This part closes the round service opening on top of a robot arm's shoulder, through which fitters reach the screws that hold the arm; the arm works in press shops at IP54, and 300 are built a year. It lies in a pocket 92.4 mm across and 3.85 mm deep, on a gasket that is 0.85 mm thick when fitted, and must finish flush with the casting. The opening below is 76 mm across, four M3 threads lie on an 84 mm circle, and at one point midway between two threads the gasket is cut back to 42 mm from the centre, so that a blade can lift the lid.

Pocket depth less gasket leaves 3 mm, so the lid is a flat disc of 3 mm aluminium sheet. It is laser-cut, countersunk and painted. Its diameter is 92 mm, with 0.2 mm of play all round.

Flush means countersunk screws. The sinks are 6.8 mm wide and 1.7 mm deep, so 1.3 mm of straight hole remains under each. On the 84 mm circle they leave 0.6 mm to the lid's edge. That is thin, but the edge lies inside the pocket and carries nothing.

A flush lid on a rubber gasket sticks, and there is no edge to grip. A notch 12 mm wide and 2.5 mm deep lies where the gasket is cut back. Its floor is 43.5 mm from the centre, so a blade gets 1.5 mm under the metal before it meets the rubber.

CAD program (build123d, mm):

```python
"""Shoulder lid."""

import math
from collections import namedtuple
from build123d import *

UP = (0, 0, 1)
DOWN = (0, 0, -1)


def polar(r, angle, centre=(0, 0)):
    return centre[0] + r * math.cos(math.radians(angle)), centre[1] + r * math.sin(math.radians(angle))


def circle_of(d, count, start=0, centre=(0, 0)):
    return [polar(d / 2, start + 360 * k / count, centre) for k in range(count)]


def outline(corners, plane=Plane.XY):
    """A face through corners (u, v), or (u, v, radius) where the corner is rounded."""
    spots = [Vector(c[0], c[1]) for c in corners]
    turns, edges = [], []
    for k, corner in enumerate(corners):
        here = spots[k]
        if len(corner) < 3 or not corner[2]:
            turns.append((here, None, here))
            continue
        back, on = (spots[k - 1] - here).normalized(), (spots[(k + 1) % len(spots)] - here).normalized()
        half = math.acos(back.dot(on)) / 2
        run = corner[2] / math.tan(half)
        turns.append((here + back * run, here + (back + on).normalized() * (corner[2] / math.sin(half) - corner[2]), here + on * run))
    for (start, middle, end), (following, _, _) in zip(turns, turns[1:] + turns[:1]):
        if middle is not None:
            edges.append(Edge.make_three_point_arc(start, middle, end))
        if (following - end).length > 1e-6:
            edges.append(Edge.make_line(end, following))
    face = Face(Wire(edges))
    return plane * (face if face.normal_at().Z > 0 else -face)


def turned(corners, x=0):
    """A body of revolution about the upright axis at x, from corners (radius, z)."""
    return Solid.revolve(outline(corners, Plane((x, 0, 0), (0, 1, 0), (1, 0, 0))), 360, Axis((x, 0, 0), UP))


CLEAR = {3: 3.4, 4: 4.5, 5: 5.5, 6: 6.6, 8: 9}
COUNTERBORE = {3: 6.2, 4: 8, 5: 9.5, 6: 11}
SINK = 6.8  # takes the head of ISO 10642 M3
POINT = math.tan(math.radians(20))  # of a 140 degree drill
Holes = namedtuple("Holes", "places way d depth through thread pitch length head head_depth sink fit flat", defaults=(True, 0, 0, 0, 0, 0, 0, False, False))


def on(points, z):
    return [(x, y, z) for x, y in points]


def clearance(m, depth, places, way, sunk=0, countersunk=False):
    return Holes(places, way, CLEAR[m], depth, head=COUNTERBORE[m] if sunk else 0, head_depth=sunk, sink=SINK if countersunk else 0)


def drill(*patterns):
    """Cuts hole patterns out of the part that is being built."""
    cutters = []
    for h in patterns:
        r, floor = h.d / 2, h.depth + h.through * 0.5
        if h.thread:
            side = [(h.thread / 2, -0.5), (h.thread / 2, floor)] if h.through else [(h.thread / 2, -0.5), (h.thread / 2, h.length), (r, h.length), (r, floor)]
        elif h.head:
            side = [(h.head / 2, -0.5), (h.head / 2, h.head_depth), (r, h.head_depth), (r, floor)]
        else:
            side = [(r, -0.5), (r, floor)]
        if h.sink:
            side[:1] = [(h.sink / 2 + 0.2, -0.2), (side[0][0], h.sink / 2 - side[0][0])]
        if h.fit and not (h.through or h.flat):
            side += [(r - 0.1, floor), (r - 0.1, floor + 1)]
        tip = 0 if h.through or h.flat else side[-1][0] * POINT
        cutter = turned([(0, side[0][1]), *side, (0, side[-1][1] + tip)])
        cutters += [Plane(place, z_dir=h.way) * cutter for place in h.places]
    add(cutters, mode=Mode.SUBTRACT)


def box(x0, x1, y0, y1, r=0):
    return [(x0, y0, r), (x1, y0, r), (x1, y1, r), (x0, y1, r)]


def round_face(d):
    return Face(Wire.make_circle(d / 2))


LID_THICK = 3
PRY_HALF = 6
PRY_DEEP = 2.5
SHOULDER_LID_D = 92
SHOULDER_LID_SCREWS = circle_of(84, 4, 45)


def lid_holes(points):
    return clearance(3, LID_THICK, on(points, LID_THICK), DOWN, countersunk=True)


def pried(face, deep):
    edge = face.bounding_box().max.Y
    return (face - outline(box(-PRY_HALF, PRY_HALF, edge - deep, edge + 5, 1))).face()


SHOULDER_LID_FACE = pried(round_face(SHOULDER_LID_D), PRY_DEEP)
face = SHOULDER_LID_FACE
screws = SHOULDER_LID_SCREWS

with BuildPart() as lid:
    extrude(face, LID_THICK, dir=UP)
    drill(lid_holes(screws))

result = lid.part
```
